Design the rear cover of a 50 mm bore air cylinder. It feeds and exhausts the rear chamber and brakes the last 10 mm of the return stroke. Datum is its shoulder, rearward positive.

- Tube: 58 outside, female M52 x 1, O-ring 49 x 2 in a 53 mm bore, 3.5 deep, at its mouth; a 0.3 mm shim lies at the shoulder. The piston stops at -9.
- The rod's 16 mm tail reaches +6. Bought cushion seal 16 x 24 x 6.
- Bought check valve, 6 x 8, for incoming air.
- R 1/4 ports on top and both sides at +10.5.
- Two M6 x 0.5 needles at +5.5, 45° either side of the top, with 4 mm seats at radius 14: one for speed, one for the cushion. O-rings seal them in 7 mm bores, and retaining rings DIN 472, 8 x 0.8, stop them at radius 26.7.
- M4 switch-rod seats at +4, radius 27.7, 22.5° from each port, anticlockwise seen from the rear.

Stay within +25 and 60 mm across. Air to 1.0 MPa, proof 1.5. 4,000 a year.

The outside is round but for three flats, so the cover is turned from 6061-T6 bar and then milled and drilled on an indexing fixture. It ends at +19.

The middle holds the cushion seal and, behind it, an 18 mm pocket for the rod's tail. Three 5 mm galleries from the port floors join behind that pocket. A 4.5 mm link runs from them through the speed needle's chamber to the check valve in the front face.

Supply air opens the valve. Exhaust goes through the pocket and past the speed needle. Once the tail closes the cushion seal, trapped air can leave only by a 2 mm drilling and the cushion needle.

The front face is recessed 0.8 mm inside 42 mm. Incoming air can then spread behind the piston while it rests on the outer ring. Flats at the ports give fittings and plugs a square face.

CAD program (CadQuery, mm):

```python
"""Head cover. Air comes in through the check valve, and goes out through the pocket and the speed needle.

X runs rearward along the rod's axis and Z points up; the shoulder, the brief's datum, is at x = 159.
"""

from math import radians, tan
import cadquery as cq

TUBE_D = 58
HEAD_SHOULDER = 159
SPIGOT_D = 52
SPIGOT_L = 9
SPIGOT_CHAMFER = 0.7
GASKET_ROOT_D = 49.8
GASKET_GROOVE_W = 2.7
GASKET_LAND_D = 52.9
GASKET_LAND_L = 1
SHIM = 0.3
THREAD_START = GASKET_LAND_L + GASKET_GROOVE_W
COVER_D = 60
BOSS_THREAD = 5
REAR_X, REAR_FLAT_X, REAR_FLAT_R, REAR_CHAMFER = 178, 160, 27.3, 0.5
REAR_RECESS_D, REAR_RECESS_L = 20, 1
RELIEF_D, RELIEF_L = 42, 0.8  # lets air behind the retracted piston
POCKET_D, POCKET_FLOOR, CUSHION_SEAT_END = 18, 167, 157
CUSHION_ANGLE, BYPASS_D = -45, 2
CHECK_D, CHECK_L, CHECK_X = 6, 8, 151.2
CASE_SECTION = 4
PORT_D = 13.157
PORT_DRILL = 11.5
PORT_THREAD_L = 12
PORT_L = 14.2
PORT_MOUTH_D = 15
PORT_ANGLES = (0, 90, -90)
REAR_PORT_X = 169.5
GALLERY_D, GALLERY_SHIFT, GALLERY_AIM, LINK_D, LINK_R = 5, 2, 7, 4.5, 17
NEEDLE_ANGLE = 45
REAR_NEEDLE_X = 164.5
NEEDLE_MOUTH_D = 8
NEEDLE_MOUTH_R = 28.5
RING_GROOVE_D = 8.4
RING_GROOVE_W = 0.9
RING_GROOVE_R = 26.6
NEEDLE_BORE, NEEDLE_LEAD_D, NEEDLE_LEAD_ANGLE, NEEDLE_REAM_END, NEEDLE_BORE_DRILL, NEEDLE_FLOOR = 7, 7.7, 30, 22.6, 6.8, 22.1
NEEDLE_THREAD, NEEDLE_PITCH, NEEDLE_TAP_END, SEAT_D, SEAT_R = 6, 0.5, 16.5, 4, 14
TAIL_D = 16
HEAD_FACE = HEAD_SHOULDER - SPIGOT_L
RAIL_ANGLE = NEEDLE_ANGLE / 2
RAIL_REAR = 163
RAIL_SEAT_D = 7
RAIL_SEAT_R = 27.7
RAIL_TAP_L = 6
RAIL_DRILL_L = 7.2
M4 = 4
TAP_DRILL = {M4: 3.3, BOSS_THREAD: 4.2}
DRILL_POINT = 0.3  # of the diameter, at 118 degrees


def slope(degrees):
    return tan(radians(degrees))


def about_x(stations):
    """The half section through stations (x, diameter), revolved about X."""
    return cq.Workplane("XY").polyline([(x, d / 2) for x, d in stations]).close().revolve(360, (0, 0, 0), (1, 0, 0))


def about_z(stations):
    """The half section through stations (z, diameter), revolved about Z."""
    return cq.Workplane("XZ").polyline([(d / 2, z) for z, d in stations]).close().revolve(360, (0, 0, 0), (0, 1, 0))


def groove(start, width, land_d, root_d):
    return [(start, land_d), (start, root_d), (start + width, root_d), (start + width, land_d)]


def spoke(x, angle, r=0):
    """A place round the body, with its Z pointing away from the rod."""
    return cq.Location((x, 0, 0)) * cq.Location((0, 0, 0), (1, 0, 0), angle) * cq.Location((0, 0, r))


def round_tool(stations):
    """The room that a drill or a stepped tool leaves, about Z."""
    return about_z([(stations[0][0], 0), *stations, *([(stations[-1][0], 0)] if stations[-1][1] else [])]).val()


def blind_hole(d, depth):
    return round_tool([(0, d), (-depth, d), (-depth - DRILL_POINT * d, 0)])


def port_hole():
    mouth = (PORT_MOUTH_D - PORT_D) / 2
    return round_tool([(0.2, PORT_MOUTH_D + 0.4), (-mouth, PORT_D), (-PORT_THREAD_L, PORT_D), (-PORT_THREAD_L, PORT_DRILL), (-PORT_L, PORT_DRILL)])


NEEDLE_LEAD_END = RING_GROOVE_R - (NEEDLE_LEAD_D - NEEDLE_BORE) / 2 / slope(NEEDLE_LEAD_ANGLE)
NEEDLE_THREAD_TOP = NEEDLE_FLOOR - DRILL_POINT * (NEEDLE_BORE_DRILL - NEEDLE_THREAD)
SEAT_END = POCKET_D / 2 - 1


def needle_hole():
    """Mouth, ring groove, lead-in, the seal's reamed bore, thread, chamber and reamed seat. The seal passes mouth and groove without touching."""
    core, rim = NEEDLE_THREAD - NEEDLE_PITCH, COVER_D / 2
    return round_tool([(rim, NEEDLE_MOUTH_D + 2 * (rim - NEEDLE_MOUTH_R)), (NEEDLE_MOUTH_R, NEEDLE_MOUTH_D),
                       *groove(RING_GROOVE_R + RING_GROOVE_W, -RING_GROOVE_W, NEEDLE_MOUTH_D, RING_GROOVE_D)[:3], (RING_GROOVE_R, NEEDLE_LEAD_D),
                       (NEEDLE_LEAD_END, NEEDLE_BORE), (NEEDLE_REAM_END, NEEDLE_BORE), (NEEDLE_REAM_END, NEEDLE_BORE_DRILL), (NEEDLE_FLOOR, NEEDLE_BORE_DRILL),
                       (NEEDLE_THREAD_TOP, NEEDLE_THREAD), (NEEDLE_TAP_END, NEEDLE_THREAD), (NEEDLE_TAP_END, core), (SEAT_R, core), (SEAT_R, SEAT_D), (SEAT_END, SEAT_D)])


def rail_seat():
    floor = RAIL_SEAT_R - RAIL_DRILL_L
    return round_tool([(COVER_D / 2 + 1, RAIL_SEAT_D), (RAIL_SEAT_R, RAIL_SEAT_D), (RAIL_SEAT_R, M4), (RAIL_SEAT_R - RAIL_TAP_L, M4),
                       (RAIL_SEAT_R - RAIL_TAP_L, TAP_DRILL[M4]), (floor, TAP_DRILL[M4]), (floor - DRILL_POINT * TAP_DRILL[M4], 0)])


def drilling(start, end):
    """From start until its full diameter reaches end, as (place with Z pointing out of the hole, depth)."""
    start, end = cq.Vector(start.toTuple()[0]), cq.Vector(end.toTuple()[0])
    return cq.Location(cq.Plane(start, None, (start - end).normalized())), (end - start).Length


def drilled(d, place, depth):
    return blind_hole(d, depth).moved(place)


def gallery(port_x, port_r, angle, end_r):
    """Straight on from a port's floor."""
    return blind_hole(GALLERY_D, port_r - end_r).moved(spoke(port_x + GALLERY_SHIFT, angle, port_r))


def cover_holes(port_x, port_r, needle_x, rail_x):
    """Three ports, the speed needle's bore and three seats for the switch rod."""
    return [*[port_hole().moved(spoke(port_x, a, port_r)) for a in PORT_ANGLES],
            *[rail_seat().moved(spoke(rail_x, a + RAIL_ANGLE)) for a in PORT_ANGLES],
            needle_hole().moved(spoke(needle_x, NEEDLE_ANGLE))]


def spigot(shoulder, way, shim=0):
    """Stations from a cover's shoulder over the land, the gasket groove and the thread to the spigot's face."""
    return [(shoulder + way * s, d) for s, d in [(0, GASKET_LAND_D), *groove(shim + GASKET_LAND_L, GASKET_GROOVE_W, GASKET_LAND_D, GASKET_ROOT_D)[:3],
                                                  (shim + THREAD_START, SPIGOT_D), (SPIGOT_L - SPIGOT_CHAMFER, SPIGOT_D), (SPIGOT_L, SPIGOT_D - 2 * SPIGOT_CHAMFER)]]


def case_seat(face, floor, shaft_d):
    """Stations of the seat for a lip ring's case, from its lead-in to its floor."""
    d = shaft_d + 2 * CASE_SECTION
    return [(face, d + 0.6), (face + (0.3 if floor > face else -0.3), d), (floor, d)]


RELIEF_X, GALLERY_X = HEAD_FACE + RELIEF_L, REAR_PORT_X + GALLERY_SHIFT
HEAD_POCKET = [(HEAD_FACE, RELIEF_D), (RELIEF_X, RELIEF_D - 2 * RELIEF_L), *case_seat(RELIEF_X, CUSHION_SEAT_END, TAIL_D), (CUSHION_SEAT_END, POCKET_D), (POCKET_FLOOR, POCKET_D)]
BYPASS = drilling(spoke(RELIEF_X, CUSHION_ANGLE, LINK_R), spoke(REAR_NEEDLE_X, CUSHION_ANGLE, LINK_R))
REAR_LINK = drilling(spoke(RELIEF_X, NEEDLE_ANGLE, LINK_R), spoke(GALLERY_X + GALLERY_D / 2 - 0.5, NEEDLE_ANGLE, LINK_R))
CROSS_GALLERY = drilling(spoke(GALLERY_X, PORT_ANGLES[2], REAR_FLAT_R - GALLERY_AIM), spoke(GALLERY_X, NEEDLE_ANGLE, LINK_R))
HEAD_GALLERIES = {PORT_ANGLES[0]: -GALLERY_D / 2, PORT_ANGLES[1]: 1}  # the radius at which each ends
CHECK_SEAT_L = CHECK_X + CHECK_L - RELIEF_X

head = about_x([(POCKET_FLOOR, 0), *reversed(HEAD_POCKET), *reversed(spigot(HEAD_SHOULDER, -1, SHIM)), (HEAD_SHOULDER, TUBE_D - 0.6), (HEAD_SHOULDER + 0.3, TUBE_D),
                (REAR_X - REAR_CHAMFER, TUBE_D), (REAR_X, TUBE_D - 2 * REAR_CHAMFER), (REAR_X, REAR_RECESS_D),
                (REAR_X - REAR_RECESS_L, REAR_RECESS_D), (REAR_X - REAR_RECESS_L, 0)])
flat = cq.Workplane("XY").box(REAR_X - HEAD_SHOULDER, 24, 3, centered=(False, True, False)).val()
for a in PORT_ANGLES:
    head = head.cut(flat.moved(spoke(REAR_FLAT_X, a, REAR_FLAT_R)))
for hole in cover_holes(REAR_PORT_X, REAR_FLAT_R, REAR_NEEDLE_X, RAIL_REAR):
    head = head.cut(hole)
# behind the pocket the near port's gallery meets the top port's, and that crosses the far port's on its way to the link
for a, end in HEAD_GALLERIES.items():
    head = head.cut(gallery(REAR_PORT_X, REAR_FLAT_R, a, end))
head = head.cut(drilled(GALLERY_D, *CROSS_GALLERY))
# the link passes through the speed needle's chamber, and the check valve is pressed into its mouth
head = head.cut(drilled(LINK_D, *REAR_LINK))
check_seat = round_tool([(0, CHECK_D + 0.6), (-0.3, CHECK_D), (-CHECK_SEAT_L, CHECK_D), (-CHECK_SEAT_L - DRILL_POINT * CHECK_D, 0)])
head = head.cut(check_seat.moved(REAR_LINK[0]))
# the cushion needle lets the trapped air from the piston's side into the pocket
head = head.cut(needle_hole().moved(spoke(REAR_NEEDLE_X, CUSHION_ANGLE)))
head = head.cut(drilled(BYPASS_D, *BYPASS))

result = head
```
